This part pulls two vacuum flanges together: it bears on one, a claw sliding along it on the other. Distances run along the axis from the first flange's groove floor, towards the nut.

- Flange: 95 to 290 mm outside, 12 mm thick. Groove 5 wide and 2 deep, its inner wall 16 mm off the axis, with a 2.5 mm rim outside it.
- Claw: washer seat at grip + 11 mm. The grip is 15 to 27 mm clamped, 29.5 mm open.
- The claw's channel straddles the part: crown R6.6 about the axis, flanks spreading 10° a side towards the flange. It ends 8.5 mm before the seat, with R1.5 round its end wall; a 10.3 mm hole continues. The part may turn 8° at most.
- Washer 1.6 mm; M10 × 1.5 nut, four turns engaged when open.
- Load: 8 kN in the groove, plus 3 to 3.6 kN sideways between the hole, 4.25 mm before the seat, and the channel's far end, 44.5 mm before it, or the part's own end where the channel overhangs it.
- Indoor air, to 200 °C.
- 50,000 a year.

The worst section is the 10 mm shank where it leaves the body, 17 mm from the groove floor. At a 27 mm grip the side force of 3 kN acts 16.75 mm further on: 50 Nm, or 510 MPa, plus 100 MPa from the pull. That calls for a tempered steel, so I take 42CrMo4, forged in closed dies and zinc plated.

The body's back is R6 with 10° flanks. This leaves 0.6 mm in the channel, lets the part turn by only about 5°, and gives the dies their draft. The body stops 0.5 mm short of the channel's end at the narrowest grip, and clears the R1.5 there by 0.2 mm along the axis. Its shoulder has R0.9, as the step to the back is 1 mm.

The lip is 3 mm thick and 2.5 mm proud, so it reaches the groove's floor. The notch behind it is 4.7 mm wide and clears the rim wherever the lip sits. It is an undercut for the dies, so it is broached straight through. The thread runs to 49.5 mm, enough for four turns when open.

CAD program (CadQuery, mm):

```python
"""Hook bolt.

It lies along X with the thread's axis through the origin: round back up, lip down.
x = 0 is the hook's end, so the first flange's groove floor is at x = 12.
"""

from math import cos, radians, sin, sqrt, tan
import cadquery as cq

FLANGE_T = 12
GROOVE_W = 5
RIM_W = 2.5
RIM_PLAY = 0.2
FLANK_DRAFT = 10
CORNER_R = 2
EDGE_R = 1
RUN_OUT = 2  # over which a rounded edge fades into the trim line
STOCK = 1  # on the lip's tip, for machining
BELLY = 7  # axis to the flat under the bolt's body
REACH = 16  # axis to the underside of the lip
BEVEL = 6  # at 45 degrees, behind the lip
LIP_PROUD = 2.5
LIP_R = 0.5  # leaves a wide flat to bear on the groove's floor
NOTCH_TOP = GROOVE_W + RIM_W + RIM_PLAY  # from the lip's underside; clears the rim wherever the lip sits
BOLT_L = 61.5
BODY_L = 29
BODY_R = 6
HOOK_L = 12
HOOK_LIP_T = 3
HOOK_THROAT_R = 1  # in the notch's upper corner, where the load turns
END_DRAFT = 3  # the ends lean to leave the dies
LEAN = tan(radians(END_DRAFT))
END_STOCK = 2  # on the shoulder, where the dies part
SHOULDER_R = 0.9
NECK_D = 9
NECK_R = 2
NECK_X = 36
THREAD_D = 10  # ISO 261 M10
TIP_CHAMFER = 1


def drafted(corner, z, way):
    """The point at height z on an end that rises from this corner and leans that way along X."""
    return corner[0] + way * (z - corner[1]) * LEAN, z


def bolt_outline(run_out=0):
    """Side view of the bolt's body as forged, from above the back round the underside."""
    heel = (0, BEVEL - REACH)
    lip = (HOOK_L + STOCK + run_out, -REACH)
    shoulder = (BODY_L + END_STOCK + run_out, 0)
    return [drafted(heel, REACH, 1), heel, (BEVEL, -REACH), lip, drafted(lip, -BELLY, 1),
            drafted(shoulder, -BELLY, 1), shoulder, drafted(shoulder, REACH, -1)]


def half_width(radius, depth):
    """Half the width between the flanks of a back of this radius, so far under the axis."""
    return radius / cos(radians(FLANK_DRAFT)) + depth * tan(radians(FLANK_DRAFT))


def saddle_corners(radius, depth):
    """Foot, both ends of the round back, and foot, as (y, z)."""
    y, z = radius * cos(radians(FLANK_DRAFT)), radius * sin(radians(FLANK_DRAFT))
    foot = half_width(radius, depth)
    return (-foot, -depth), (-y, z), (y, z), (foot, -depth)


def saddle(radius, depth=REACH + STOCK):
    """Section across the axis: a round back that runs into two spreading flanks."""
    left_foot, left, right, right_foot = saddle_corners(radius, depth)
    return (
        cq.Workplane("YZ")
        .moveTo(*left)
        .lineTo(*left_foot)
        .lineTo(*right_foot)
        .lineTo(*right)
        .threePointArc((0, radius), left)
        .close()
    )


def side_view(outline):
    """An outline with its corners rounded, extruded over the full width."""
    side = cq.Sketch().polygon([*outline, outline[0]]).vertices().fillet(CORNER_R).reset()
    return cq.Workplane("XZ").placeSketch(side).extrude(REACH, both=True)


def forged_body(outline, radius):
    """The saddle section within a side view, with rounded edges."""
    return (
        saddle(radius)
        .extrude(BOLT_L)
        .intersect(side_view(outline(RUN_OUT)))
        # All but the two long edges where the back runs smoothly into the flanks
        .edges()
        .filter(lambda e: e.Length() < BODY_L)
        .fillet(EDGE_R)
        # The rounding runs out before the lower die's steep faces, where the dies part on the edge itself
        .intersect(side_view(outline()))
    )


def rim_room(lip_t, throat_r):
    """The room for a flange, before a lip whose tip is at x = 0 and points to +x."""
    bottom, top = -REACH - STOCK, -REACH + NOTCH_TOP
    lip_top = -REACH + lip_t
    return (
        cq.Workplane("XZ")
        .polyline([
            (-LIP_PROUD, bottom),
            (FLANGE_T, bottom),
            (FLANGE_T, top),
            (-LIP_PROUD, top),
            (-LIP_PROUD, lip_top),
            (0, lip_top),
            (0, -REACH),
            (-LIP_PROUD, -REACH),
        ])
        .close()
        .extrude(REACH, both=True)
        .edges("|Y and <X and >Z")
        .fillet(throat_r)
        # Both corners of the lip's nose, and its root in the notch
        .edges("|Y")
        .filter(lambda e: abs(e.Center().x) < 0.01 or abs(e.Center().z - lip_top) < 0.01)
        .fillet(LIP_R)
    )


bolt = forged_body(bolt_outline, BODY_R)

# Shoulder, faced square with its edge only tumbled
bolt = bolt.cut(
    cq.Workplane("YZ", origin=(BODY_L, 0, 0)).rect(4 * REACH, 4 * REACH).extrude(BOLT_L)
)

# Shank, neck and thread
thread_r = THREAD_D / 2
neck_half = sqrt(NECK_R**2 - (NECK_D / 2 + NECK_R - thread_r) ** 2)
stem = (
    cq.Workplane("XY")
    .moveTo(BODY_L, 0)
    .lineTo(BODY_L, thread_r)
    .lineTo(NECK_X - neck_half, thread_r)
    .threePointArc((NECK_X, NECK_D / 2), (NECK_X + neck_half, thread_r))
    .lineTo(BOLT_L - TIP_CHAMFER, thread_r)
    .lineTo(BOLT_L, thread_r - TIP_CHAMFER)
    .lineTo(BOLT_L, 0)
    .close()
    .revolve(360, (0, 0, 0), (1, 0, 0))
)
bolt = (
    bolt.union(stem)
    .edges(cq.selectors.NearestToPointSelector((BODY_L, 0, 0)))
    .fillet(SHOULDER_R)
)

# Lip and notch
bolt = bolt.cut(rim_room(HOOK_LIP_T, HOOK_THROAT_R).translate((HOOK_L, 0, 0)))

result = bolt
```
